Below the pivot of a hand-worked sheet metal shear, a finger on the 69 mm thick blade arm swings between two stops and meets one with up to 7.8 kN; 200 guards a year must keep hands out from outside, below and behind, with no gap over 6 mm. Two upright 20 mm plates carry the guard, their end faces 4 mm outside the arm's side; measured from the pivot axis, their M6 threads lie 155 mm in front and 35 mm behind, each at 188 and 238 mm down, and the plates end 256 mm down. The finger sweeps to 250 mm down, a stop screw ends 62 mm behind the axis, the arm's round hub has a radius of 65 mm, and a 20 mm hand screw in the arm, about 90 mm in front and with a 50 mm knob outside the guard, sinks from 17 to 46 mm below the axis. On the table's side, 76 mm in from the plates' end faces, lie the outer faces of a 15 mm thick tie, which joins the plates from 195 to 245 mm down, and of the blade seat above it, whose underside is 110 mm down.

Three sides fall to this part and nothing loads them, so one sheet of 2 mm DC01 is laser-cut and folded twice. The side is 235 mm long and up to 247 mm high, with flanges 77 mm wide below and behind that reach across the arm's thickness.

The table's side falls to the frame. Without closing pieces there, a hand from below or behind gets round the flanges' free edges: the gap is 15 mm under the tie, 85 mm over it, and 23 mm between the rear plate and the rear flange, where 6 mm is allowed. So the frame's designer is asked for two closing pieces, and no shear may go out without them. One is a 2 mm sheet on the tie's table side, 166 mm long and reaching from 113 to 258 mm down, notched round the tie's weld and with a 16 mm foot folded outward under the tie. It can't be welded on, for the three M12 screws that hold the pivot's bracket from under the seat go in over the tie, and their 18 mm heads reach 2 mm past its table side. So the sheet follows these screws, with three notches 20 mm wide and 11 mm deep round their heads, which leave gaps under 3 mm. Two M6 screws hold it from the table's side, in threads in the tie between the front plate and the table's leg. The other is a 20 x 5 mm flat bar, 143 mm long, welded upright and on edge to the rear plate's back, flush with the seat's outer face, which leaves 3 mm to the rear flange. The flanges are drawn to suit: their free edges end 1 mm short of the seat's outer face and about 3 mm from both pieces, so with these in place no gap on the table's side is over 6 mm.

- The side lies on the plates' end faces, 4 mm from the moving arm.
- The floor runs 4 mm under the plates and 10 mm under the finger's sweep.
- The rear flange stands 6 mm behind the stop screw. Its top comes within 5 mm of the hub, which closes the cover there.
- The upper edge dips to 93 mm below the axis, so the hand screw's knob keeps about 22 mm of room at its lowest. Behind that it rises to 15 mm below the axis.
- A 5 mm notch relieves the corner where both folds meet.
- Four 6.6 mm holes take the M6 screws.

CAD program (build123d, mm):

```python
"""Stop cover. Origin: the outside corner where its side, bottom and back meet. A square notch relieves the two folds."""

from build123d import *

CLEARANCE = {6: 6.6, 8: 9, 10: 11, 12: 13.5, 16: 17.5}  # ISO 273 medium
TABLE_L = 1420
END_T = 20
COVER_T = 2
COVER_Z = 563
COVER_END = 1465
COVER_FLANGE = 77
COVER_SCREW_ZS = (587, 637)
PIVOT_Y, PIVOT_Z = 1395, 825
BUFFER_H = 30
FINGER_OPEN = -115
LUG_Y = PIVOT_Y + FINGER_OPEN - BUFFER_H - END_T
COVER_EDGE = ((LUG_Y - PIVOT_Y, -75), (-115, -93), (-25, -93), (60, -15))  # it overlaps the arm's side in every position, dips under the hand screw, and rises until the hub closes the top
COVER_L, COVER_H, COVER_NOTCH, COVER_R = COVER_END - LUG_Y, PIVOT_Z + COVER_EDGE[-1][1] - COVER_Z, 2 * COVER_T + 1, 5
X = Vector(1, 0, 0)
Z = Vector(0, 0, 1)
UP = (Align.CENTER, Align.CENTER, Align.MIN)


def toward(at, z_way, x_way=None):
    return Plane(origin=at, x_dir=x_way, z_dir=z_way).location


COVER_SCREWS = [(y + END_T / 2, z) for y in (LUG_Y, TABLE_L) for z in COVER_SCREW_ZS]
COVER_TOP = [(PIVOT_Y + y - COVER_END, PIVOT_Z + z - COVER_Z) for y, z in COVER_EDGE]


def hole(at, along, d, depth):
    with Locations(toward(at, along)):
        Cylinder(d / 2, depth, align=UP, mode=Mode.SUBTRACT)


def outline(plane, *corners):
    with BuildSketch(plane, mode=Mode.PRIVATE) as shape:
        with BuildLine():
            Polyline(*corners, close=True)
        make_face()
    return shape.sketch


t, notch = COVER_T, COVER_NOTCH
with BuildPart() as part:
    extrude(outline(Plane.YZ, (-notch, notch), (-COVER_L, notch), *COVER_TOP, (-notch, COVER_H)), t, dir=-X)
    fillet(part.edges().filter_by(Axis.X).group_by(Axis.Y)[0].sort_by(Axis.Z)[-1], COVER_R)
    for plane, run in ((Plane.XZ.offset(notch), COVER_L - notch), (Plane(Z * notch, x_dir=X, z_dir=-Z), notch - COVER_H)):
        with BuildSketch(plane) as flange:
            Polygon((0, 0), (0, notch), (-t, notch), (-t, t), (-COVER_FLANGE, t), (-COVER_FLANGE, 0), align=None)
            fillet(flange.vertices().sort_by_distance((-t, t))[0], t)
            fillet(flange.vertices().sort_by_distance((0, 0))[0], 2 * t)
        extrude(amount=run)
    for y, z in COVER_SCREWS:
        hole((0, y - COVER_END, z - COVER_Z), -X, CLEARANCE[6], t)

result = part.part
```
